A visible right hand that seems to hold up a waiter robot's tray. Steel carries the load; the hand only covers it. Datum: the end of the arm tube's axis, projected up to the tray plate's flat underside; distances inboard, forward and down, in mm.
- Tube: 19.05 diameter, axis 14.3 down, arriving level from behind.
- Steel palm plate: 4.76 thick, 26 wide with round ends, lying against the tray plate. Its end centres are 13 behind the datum and at 34 inboard, 43 forward.
- Two M5 nuts under it, 8 across flats, at (22, 23) and (34, 43) inboard and forward, tightened from below.
- The arm's cover ends 30 behind: 46 wide, from 29 inboard to 17 outboard, its underside 29 down.
- It is held by plate and cover, and must match the cover's smooth look.
- 150 a year.

Fingers, tube bed, plate recess and wells all draw straight up or down, so a two-part mould without slides could make them. At 150 a year even that does not pay, so I print it in ABS, which bonds and paints well. The print's layers are filled and sanded before painting, to match the smooth cover.

The palm starts with the arm cover's own section, 46 mm wide, and spreads to about 80 mm. Four fingers and a thumb, 16 mm thick, run out under the tray. The whole top is cut flat 0.3 mm below the tray plate, so the steel touches first and the print never carries load. The fingers lose 2 mm of their roundness to it and seem to bear the tray.

The plate's recess has 0.3 mm of play round it and a 0.15 mm glue line beneath. The tube's bed is 19.45 mm wide and open on top, so the hand is pushed on from below after welding. Wells of 12.5 mm let a thin socket reach the nuts. Only the left hand has a lead to pass inboard from the tube's end. Here its 8 mm bore would be an open hole in the palm's flank, so this hand has none.

Outboard of the tube's axis the plate reaches 13 mm and its recess 13.3 mm, but a plain oval palm only 6 mm at the tray: 7 mm of the plate would show, against the cover's smooth look. An upright lip round the plate would stand almost 7 mm above the cover's round shoulder. So the palm's own outer shoulder is raised, by up to 7 mm. It swells from the cover's section to about 16 mm outboard, which leaves over 2 mm of wall beside the recess, and runs out into the thumb.

Over the first 5 mm from the cover this shoulder is still up to 3.4 mm low, and the bed must stay open over the tube, so the cover's open end would show there. Once the hand is glued on, the gap over the tube, between cover and plate, is filled flush and sanded with the joint before painting.

CAD program (CadQuery, mm):

```python
"""Right hand, built as a left one and mirrored at the end.

x runs to the robot's left (inboard for this hand), y to its back, z up from the floor.
The brief's datum lies at (-152, -315, 1058.24) in the finished part.
"""

import math
import cadquery as cq

BOND = 0.15
SHOULDER_Y, SHOULDER_Z = 38, 1186
WRIST_Y = -285
PALM = [(WRIST_Y, 146, 23, 1029), (-302, 142, 29, 1029), (-325, 131, 38, 1030), (-350, 119, 41, 1033), (-378, 107, 39, 1038)]
PALM_RISE = [0, 7, 4, 0, 0]  # raises each row's outer shoulder, which hides the plate's edge
FINGERS, FINGER_D = [(139, -366, 20, 76), (120, -366, 23, 80), (101, -364, 26, 68), (85, -358, 30, 52), (150, -312, -16, 58)], 16
TRAY_Z = 1063
THICK = 4.76
TUBE_D = 19.05
STUB = (25.4, 2.1, 3)
CORE_X = 152
PALM_Z = TRAY_Z - 2 * THICK
CORE = [(SHOULDER_Y, SHOULDER_Z - STUB[0] / 2), (SHOULDER_Y, 1128), (-71, 868), (-258, PALM_Z - TUBE_D / 2), (-315, PALM_Z - TUBE_D / 2)]
PALM_HEEL, PALM_W, PALM_STUDS = (CORE_X, -302), 26, [(130, -338), (118, -358)]


def polar(r, degrees):
    return r * math.cos(math.radians(degrees)), r * math.sin(math.radians(degrees))


def even(rows, count):
    """Rows at even steps, on curves that pass through the given ones and never overshoot them."""
    steps = [math.dist(a, b) for a, b in zip(rows, rows[1:])]
    rates = [[(v - u) / h for u, v in zip(a, b)] for a, b, h in zip(rows, rows[1:], steps)]
    slopes = [rates[0], *([2 * p * q / (p + q) if p * q > 0 else 0 for p, q in zip(a, b)] for a, b in zip(rates, rates[1:])), rates[-1]]
    out = []
    for i in range(count):
        s, k = i * sum(steps) / (count - 1), 0
        while k < len(steps) - 1 and s > steps[k]:
            s, k = s - steps[k], k + 1
        t, h = s / steps[k], steps[k]
        out.append([(1 + 2 * t) * (1 - t) ** 2 * a + t * (1 - t) ** 2 * h * p + t * t * (3 - 2 * t) * b + t * t * (t - 1) * h * q
                    for a, b, p, q in zip(rows[k], rows[k + 1], slopes[k], slopes[k + 1])])
    return out


def ring(points):
    """A smooth closed outline."""
    return cq.Wire.assembleEdges([cq.Edge.makeSpline([cq.Vector(*p) for p in points], periodic=True, parameters=list(range(len(points) + 1)))])


def palm_outline(play=0):
    (heel_x, heel_y), (tip_x, tip_y) = PALM_HEEL, PALM_STUDS[-1]
    width = PALM_W + 2 * play
    return (
        cq.Workplane("XY")
        .center((heel_x + tip_x) / 2, (heel_y + tip_y) / 2)
        .slot2D(math.dist(PALM_HEEL, PALM_STUDS[-1]) + width, width, math.degrees(math.atan2(heel_y - tip_y, heel_x - tip_x)))
    )


top = TRAY_Z - THICK - 0.3
palm = cq.Solid.makeLoft([ring([(x + half * c, y, (low + high) / 2 + (high - low) / 2 * s + rise * (min(c, s) > 0.1)) for c, s in (polar(1, a) for a in range(-90, 270, 30))])
                          for y, x, half, low, high, rise in even([(*row, top + 0.6 + 2 * k, PALM_RISE[k]) for k, row in enumerate(PALM)], 10)])
end_y, end_z = CORE[-1]

piece = cq.Workplane(obj=palm)
for x, y, turn, length in FINGERS:
    r, reach = FINGER_D / 2, length - FINGER_D
    tip_x, tip_y = polar(r, -45)
    finger = (
        cq.Workplane(cq.Plane((x, y, top - 6), (*polar(1, -90 - turn), 0), (*polar(1, -turn), 0)))
        .moveTo(-r, 0)
        .threePointArc(polar(r, -135), (0, -r))
        .lineTo(reach, -r)
        .threePointArc((reach + tip_x, tip_y), (reach + r, 0))
        .close()
        .revolve(360, (0, 0, 0), (1, 0, 0))
    )
    piece = piece.union(finger)
piece = piece.cut(cq.Workplane("XY", origin=(115, -350, top)).rect(200, 200).extrude(50))

bed = (  # bed of the arm tube
    cq.Workplane(cq.Plane((CORE_X, end_y - 8, end_z + TUBE_D), (0, 0, 1), (0, 1, 0)))
    .slot2D(3 * TUBE_D + 0.4, TUBE_D + 0.4)
    .extrude(50)
)
plate = palm_outline(0.3).extrude(2 * THICK).translate((0, 0, PALM_Z - BOND))
sockets = (  # a socket reaches the tray's nuts from below
    cq.Workplane("XY", origin=(0, 0, PALM_Z))
    .pushPoints(PALM_STUDS)
    .circle(12.5 / 2)
    .extrude(50, both=True)
)

result = piece.cut(bed).cut(plate).cut(sockets).mirror("YZ")
```
